Arc chutes in a 600 V switch have two side walls each, and this is that wall. It holds five steel splitter plates, 1.5 mm thick, by two tabs per plate, 3 mm wide. Seen from the side with the switch's axis as origin, the plates stand radially at 12, 19, 26, 33 and 40° from the line that runs along the pole, turned toward the door, and their tabs are centred at radii of 60.5 and 69.5 mm. The base has a groove for the wall, 2.4 mm wide and 44.4 mm long, from 33.8 to 78.2 mm along the pole; its bottom is 38 mm behind the axis. A cover closes the chute 57 mm in front of the axis. The wall meets the arc for a few milliseconds at each opening. 12,000 are used a year.

The wall must insulate and survive brief arcs without leaving a conducting track. Vulcanised fibre does this, and the gas it gives off under an arc helps to cool it. It also cuts cleanly, so a steel-rule die makes the flat outline and all ten holes at one stroke, cheaply at 12,000 a year.

At 2 mm thick and 44 mm wide the cheek drops into its groove with 0.4 mm of play each way. It is 94 mm long, 1 mm less than the distance from groove bottom to cover, so the cover traps it and no fastener is needed. A play of 0.1 mm would be too little: fibre swells in damp air, and at half a per cent the wall grows by 0.5 mm and would press on the cover. With 1 mm, 0.5 mm is left after swelling, and the dry wall still stands at least 2 mm deep in its 3 mm groove.

The holes are round, 3.8 mm across, because a steel-rule die makes round holes more easily than small slots. A tab of 3 x 1.5 mm measures 3.35 mm across its corners and would just enter a hole of 3.4 mm, but only at nominal size: a steel-rule die cannot hold ten holes to 0.05 mm, and the tabs would have to be forced in. At 3.8 mm they have 0.45 mm of play, and their ends, spread to 4.5 mm when they are staked, still reach across the holes. Neighbouring holes are 7.4 mm apart at the inner radius, which leaves 3.6 mm of fibre between them.

The model, in build123d:

```python
"""Chute cheek."""

from math import cos, radians, sin
from build123d import *

def polar(r, angle, about=(0, 0)):
    return about[0] + r * cos(radians(angle)), about[1] + r * sin(radians(angle))


PLAY = 0.2
AXIS_H = 35
COVER_H = 57
CHEEK_T = 2
CHEEK_AT = 56
CHEEK_W = 44
CHEEK_SUNK = 3
PLATE_R, TAB_W, TAB_PITCH, PLATE_ANGLES = 65, 3, 9, range(12, 41, 7)
CUT = Mode.SUBTRACT


def outline(points, r=0, mode=Mode.ADD):
    with BuildSketch() as shape:
        Polygon(*points, align=None)
        if r:
            fillet(shape.vertices(), r)
    add(shape.sketch, mode=mode)


def patch(x0, y0, x1, y1, r=0, mode=Mode.ADD):
    outline([(x0, y0), (x1, y0), (x1, y1), (x0, y1)], r, mode)


def circles(d, points, mode=Mode.ADD):
    with Locations(*points):
        Circle(d / 2, mode=mode)


with BuildPart() as p:
    with BuildSketch(Plane.YZ):
        # 1 short of the cover, as fibre swells in damp air; the holes leave room for the die's error
        patch(-COVER_H + 1, CHEEK_AT - CHEEK_W / 2, AXIS_H + CHEEK_SUNK, CHEEK_AT + CHEEK_W / 2, 1.5)
        circles(TAB_W + 4 * PLAY, [polar(PLATE_R + s * TAB_PITCH / 2, 90 + angle) for angle in PLATE_ANGLES for s in (-1, 1)], CUT)
    extrude(amount=CHEEK_T / 2, both=True)

result = p.part
```
